We need a wheel centre for a small toy car, four per car and 400,000 a year. Measure from the car's centre plane outwards.

The axle is a 1.5 mm steel rod that ends at 18.0 mm, with a straight knurl on its last 3.5 mm. The chassis side is at 13.2 mm, and the wheels alone must limit how far the axle slides sideways, without dragging. The tyre is an elastic ring with a 7.7 mm bore, 4.6 mm wide, from 15.4 to 20.0 mm; nothing may stand out beyond it.

Each wheel carries about 4 g, and the driven pair sees at most 0.09 mN m. Children will tug at them, and the rod's end must not be exposed. Salt water may splash.

Acetal slides easily where the hub touches the chassis, and it resists brine. Injection moulding gives the whole shape with a plain open-and-shut tool.

The rim is 8.2 mm across, which stretches the tyre by 0.5 mm. On the inside a boss runs 2 mm inward to 13.4 mm, leaving 0.2 mm to the chassis. Its end face is only about 3 mm across, so any rubbing happens at a small radius.

The bore is 1.46 mm, a press on the rod even before the knurl bites. It is 4.6 mm deep and blind: the rod's end meets the bottom at 18.0 mm, which sets the wheel's position, and 1.4 mm of plastic covers it.

A solid wheel would be thick and would sink as it cools. I core it from outside, leaving a 1 mm back, a 0.8 mm rim and six 0.8 mm ribs. All of them stay within the tyre's width.

The part in CadQuery (millimetres):

```python
"""Hub. Z points outwards along the axle; z = 0 is the rim's inner face, 15.4 mm from the car's centre plane."""

import cadquery as cq

DRAFT = 1  # degrees; the boss has three times as much
GRIP = 0.04  # interference of the hub on the axle, before it is knurled
SEAM = 0.3  # radius of broken edges
WIDTH = 40
TYRE_W = 4.6
RIM_D, RIM_WALL, HUB_BACK = 8.2, 0.8, 1.0
CAP_D, CAP_SINK = 3.4, 0.6
SPOKES, SPOKE_T, SPOKE_SINK = 6, 0.8, 1.0
HUB_BOSS_D, HUB_BOSS_L = 3.6, 2.0
AXLE_D, AXLE_L, AXLE_CHAMFER = 1.5, 36, 0.2
WHEEL_X = WIDTH / 2 - TYRE_W


def make_hub():
    rim = (
        cq.Workplane("XY")
        .circle(RIM_D / 2)
        .extrude(TYRE_W)
        .edges("%CIRCLE")
        .fillet(SEAM)
        .copyWorkplane(cq.Workplane("XY", origin=(0, 0, TYRE_W)))
        .circle(RIM_D / 2 - RIM_WALL)
        .cutBlind(HUB_BACK - TYRE_W, taper=DRAFT)
    )
    back = cq.Workplane("XY", origin=(0, 0, HUB_BACK))
    cap = back.circle(CAP_D / 2).extrude(TYRE_W - HUB_BACK - CAP_SINK, taper=DRAFT)
    spokes = (
        cq.Workplane("XY", origin=(0, 0, HUB_BACK))
        .polarArray((RIM_D - RIM_WALL + CAP_D / 2) / 4, 0, 360, SPOKES)
        .rect((RIM_D - RIM_WALL - CAP_D / 2) / 2, SPOKE_T)
        .extrude(TYRE_W - HUB_BACK - SPOKE_SINK)
    )
    boss = cq.Workplane("XY").circle(HUB_BOSS_D / 2).extrude(-HUB_BOSS_L, taper=3 * DRAFT)
    bore = (
        cq.Workplane("XY", origin=(0, 0, -HUB_BOSS_L))
        .circle((AXLE_D - GRIP) / 2)
        .extrude(AXLE_L / 2 - WHEEL_X + HUB_BOSS_L)
    )
    return (
        rim.union(cap)
        .union(spokes)
        .union(boss)
        .cut(bore)
        .faces("<Z")
        .edges()
        .chamfer(AXLE_CHAMFER)
    )


result = make_hub()
```
